The beam of a positioning unit ends in a 12 mm web with two hollow chords behind it. The chords are 40 mm deep, and the gap between them runs from 62 mm below the rails' midline to 75 mm above it. Fill that gap at each end with something that a travel stop can be bolted to.

The stop lies flat against the beam's end. Its four M8 screws run along the beam, 10.5 and 30.5 mm behind the web's back face and 13 mm above and below the midline. When a carriage hits the stop, the two screws nearest the web each pull with about 13 kN and the outer two with about 4 kN. They reach 14 mm into your part. We need 400 a year.

Pulls of 13 kN want full threads in solid steel, and a path into both chords and the web. A plain block that fills the gap gives both: 40 mm deep like the chords and 137 mm high, welded to the web and to each chord. The 13 kN screws sit only 10.5 mm from the web, so most of the pull goes straight into that seam. The seams are fillets on the block's inner side, away from the stop: a bead on the end face would keep the stop from lying flat. The web's seam is left out for 15 mm around a point 45 mm below the midline, because an M6 thread for the beam's drip strip comes through the web there, only 2 mm from the block.

I cut it by laser from 20 mm S355, which welds well to the beam. The thickness lies along the beam and gives the screws their 14 mm of thread, 1.75 times their diameter, with some to spare.

The four M8 threads go right through, so there are no blind holes to clear of chips. They are drilled in a jig after welding, because the seams pull the post and would shift threads made earlier.

The part in FreeCAD (millimetres):

```python
"""End post.

x runs rearward from the rails' front face, so the web's back face lies at x = 53.5. y is the height above the rails' midline, and z runs along the beam.
"""

import FreeCAD as App
import Part
from FreeCAD import Vector


def grid(xs, ys):
    return [(x, y) for x in xs for y in ys]


def both(half, middle=0):
    return (middle - half, middle + half)


GROUND = 0.5
RAIL_H = 22
BAR_T, UPPER_BAR, LOWER_BAR = 20 - GROUND, (75, 115), (-142, -62)
WEB_Y = RAIL_H + BAR_T
WEB_T = 12
CHORD_D = 40
POST_T = 20
STOP_SCREWS = grid((64, 84), both(13))


def through(points, d):
    return [Part.makeCylinder(d / 2, POST_T + 2, Vector(x, y, -1)) for x, y in points]


def make_end_post():
    post = Part.makeBox(CHORD_D, UPPER_BAR[0] - LOWER_BAR[1], POST_T,
                        Vector(WEB_Y + WEB_T, LOWER_BAR[1], 0))
    return post.cut(through(STOP_SCREWS, 8))


result = make_end_post()
Part.show(result)
```
